This beam joins two corner posts of a hopping robot's cage, and the air valves and control board hang on its inner face. One is needed. Positions are from mid-length, on the centreline unless stated.

- Posts: their faces stand at ±270 mm. A 12.7 mm square plug, 60 mm long, enters each end, held from above by an M4 screw 51 mm from the end. An M3 screw, 13.5 mm from the end, goes down through beam and plug into a gusset.
- Rails: at ±69 mm a 12.7 mm square plug enters 15.5 mm deep from the inner side. A vertical M3 bolt crosses it, with its nut underneath.
- Equipment, all on M3 screws from the inner side: manifold at -177 and -121, dump valve at -208, board plate at 122 and 202, cable clips at ±30 and 4.5 mm low.
- A landing puts up to 165 N on each rail joint, carried to the posts.

Plugs entering from the ends and from the side call for a hollow section. I take 19 x 3 mm square tube in 6061-T6, 540 mm long: its 13 mm inside accepts the 12.7 mm plugs. It is sawn, then drilled and mortised on the mill.

Each rail plug enters through a 13 x 12.9 mm mortise with 2 mm corners, cut only in the inner wall. The rail bolts and gusset screws pass through both walls and are countersunk on top.

The mortise is the weak place. There, 165 N on a 201 mm arm gives 33 N m. With the inner wall gone and the countersinks taken off, about 650 mm³ of section modulus is left, so the stress is 51 MPa against a yield near 275.

Seven M3 threads are cut straight into the inner wall. Its 3 mm holds six turns, enough for light equipment, and saves loose nuts inside a closed tube. Two 3 mm holes sit in the outer face.

CAD program (CadQuery, mm):

```python
"""Valve beam."""

import cadquery as cq

CLEAR = {3: 3.4, 4: 4.5, 5: 5.5}
SINK_D = 6.8  # countersink for ISO 10642 M3
HALF = 300
POST = 30
POST_FACE = HALF - POST
TUBE = 19
TUBE_WALL = 3
TUBE_IN = TUBE - 2 * TUBE_WALL
TOP_Z = 387.5
BEAM_L = 2 * POST_FACE
RAIL_Y = 69
PLUG_SCREW, GUSSET_SCREW = 51, 13.5  # from the end of the beam
SIGHT_D, SIGHT_BESIDE, SIGHT_Z = 3, 12, 4.5  # a small hole in the beam's outer face beside each rail
MORTISE_R, MORTISE_H = 2, 12.9
MANIFOLD_Y = -149
MANIFOLD_L = 104
MANIFOLD_SCREWS = (-28, 28)
BOARD_Y = 162
PLATE_SCREWS = (-40, 40)
DUMP_SCREW_AT = 7
BUNDLE_CLIPS = (30, -30)
BUNDLE_CLIP_Z = 383


def make_end_beam():
    """Along x, its inner face toward -y."""
    top = cq.Workplane("XY", origin=(0, 0, TUBE / 2))
    outer = cq.Workplane("ZX", origin=(0, TUBE / 2, 0))
    mortises = (
        cq.Workplane("XZ", origin=(0, -TUBE / 2, 0))
        .pushPoints([(side * RAIL_Y, (TUBE_IN - MORTISE_H) / 2) for side in (-1, 1)])
        .rect(TUBE_IN, MORTISE_H)
        .extrude(-TUBE_WALL)
        .edges("|Y")
        .fillet(MORTISE_R)
    )
    return (
        cq.Workplane("YZ")
        .rect(TUBE, TUBE)
        .rect(TUBE_IN, TUBE_IN)
        .extrude(BEAM_L / 2, both=True)
        .cut(mortises)
        .copyWorkplane(top)
        .pushPoints([(side * x, 0) for side in (-1, 1) for x in (RAIL_Y, BEAM_L / 2 - GUSSET_SCREW)])
        .cskHole(CLEAR[3], SINK_D, 90, depth=TUBE)
        .copyWorkplane(top)
        .pushPoints([(side * (BEAM_L / 2 - PLUG_SCREW), 0) for side in (-1, 1)])
        .hole(CLEAR[4], TUBE_WALL)
        .copyWorkplane(outer)
        .pushPoints([(SIGHT_Z, side * RAIL_Y - SIGHT_BESIDE) for side in (-1, 1)])
        .hole(SIGHT_D, TUBE_WALL)
    )


MANIFOLD_TAPS = [(MANIFOLD_Y + x, 0) for x in MANIFOLD_SCREWS]
BRACKET_TAPS = [(MANIFOLD_Y - MANIFOLD_L / 2 - DUMP_SCREW_AT, 0), *[(BOARD_Y + x, 0) for x in PLATE_SCREWS], *[(x, BUNDLE_CLIP_Z - TOP_Z) for x in BUNDLE_CLIPS]]
BEAM_TAPS = sorted(MANIFOLD_TAPS + BRACKET_TAPS)

result = (
    make_end_beam()
    .copyWorkplane(cq.Workplane("XZ", origin=(0, -TUBE / 2, 0)))
    .pushPoints(BEAM_TAPS)
    .hole(3, TUBE_WALL)
)
```
